Needed: 200 a year of a small block that widens the seat of a shin bracket on an exoskeleton's shank link.

Datum: the link's centreline at the bracket's mid-height.
- The link is 54 mm wide. Its front wall is 9.4 mm thick, with a sliding bar behind it.
- The bracket's leg, 8 mm thick and 54 mm high here, lies on a lid 3 mm proud of the link's outer face, and must lie equally flat on the block.
- The leg has two 5.5 mm holes 33 mm ahead of the centreline, 21 mm above and below the datum. Two more screws hold it to the link, 22.3 mm ahead of and behind the centreline.
- The shin pushes with 1,096 N, 91 mm inboard of the leg. Over the 55 mm from the front holes to the rearmost screw, that puts up to 1.8 kN on the block, square to the leg.

The load is a pull of 1.8 kN across a small seat, so a plain block of 7075-T6 does: flat bar sawn to length and drilled in a jig.

It is 12 mm front to back, which puts the bracket's holes on its middle, and 16 mm deep, set with its outer face level with the lid. The two M5 threads run right through and take 0.9 kN each.

Two M4 screws enter from the front, through the 12 mm and into the link's wall; an M4 × 20 goes 8 mm in and stays clear of the bar. They cross the M5 threads' plane, so they sit at other heights, 11 mm above and 30 mm below the datum, with over 4 mm of metal between holes. That makes the block 62 mm long, 8 mm more than the bracket at its lower end.

The model, in build123d:

```python
"""Shin post. The origin is at the datum, midway through the block's depth; x runs to the rear and y up."""

from collections import namedtuple
from build123d import *

REAM_ROOM = 1
PITCH = {2: 0.4, 3: 0.5, 4: 0.7, 5: 0.8, 6: 1, 8: 1, 20: 1.5}  # M8 and M20 are fine threads
CLEAR = {3: 3.4, 4: 4.5, 5: 5.5, 6: 6.6}
LINK_W = 54
POST_W, POST_L, POST_H, POST_R, POST_SCREWS, SHIN_SCREWS = 16, 12, 54, 1, (-30, 11), (-21, 21)  # the shin bracket's post
POST_DROP = 8  # it reaches this far below the bracket, where the head of its lower screw shows
SHIN_SCREW_Y = -(LINK_W + POST_L) / 2
DOWN = (Align.CENTER, Align.CENTER, Align.MAX)


def facing(at, way):
    """A place on a face, with its z pointing out of the face."""
    return Location(Plane(at, z_dir=way))


def on_top(spots, z):
    return [Pos(x, y, z) for x, y in spots]


def bored(mouths, d, depth):
    with Locations(*mouths):
        Cylinder(d / 2, depth, align=DOWN, mode=Mode.SUBTRACT)


def run_out(m):
    """How much deeper than its thread a blind hole is drilled."""
    return 3 * PITCH[m]


def tapped(mouths, m, depth):
    bored(mouths, m - PITCH[m], depth + run_out(m))
    bored(mouths, m, depth)


Holes = namedtuple("Holes", "kind mouths d depth sink", defaults=(0,))


def drilled(*sets):
    for kind, mouths, d, depth, sink in sets:
        (tapped if kind == "blind tap" else bored)(mouths, d, depth)
        if kind == "blind":
            with Locations(*[mouth * Pos(0, 0, -depth) for mouth in mouths]):
                Cone(0, d / 2, 0.3 * d, align=DOWN, mode=Mode.SUBTRACT)
        if kind == "blind ream":
            bored(mouths, reamer_pilot(d), depth + REAM_ROOM)
        if sink:
            sunk(mouths, sink)


def reamer_pilot(d):
    return d - 0.25 if d > 13 else round(d - 0.2, 1)


def sunk(mouths, d):
    """Cones of 90 degrees, d wide at the face: countersinks and lead-ins."""
    with Locations(*mouths):
        Cone(max(d / 2 - 4, 0.5), d / 2, min(4, d / 2 - 0.5), align=DOWN, mode=Mode.SUBTRACT)


def across(y):
    """The level plane at that height, facing down."""
    return Plane.XZ.offset(-y)


SHIN_POST_HOLES = [Holes("drill", [facing((-LINK_W / 2 - POST_L, y, 0), (-1, 0, 0)) for y in POST_SCREWS], CLEAR[4], POST_L),
                   Holes("tap", on_top([(SHIN_SCREW_Y, y) for y in SHIN_SCREWS], POST_W / 2), 5, POST_W)]

with BuildPart() as post:
    with BuildSketch(across(POST_H / 2)), Locations((-(LINK_W + POST_L) / 2, 0)):
        RectangleRounded(POST_L, POST_W, POST_R)
    extrude(amount=POST_H + POST_DROP)
    drilled(*SHIN_POST_HOLES)

result = post.part
```
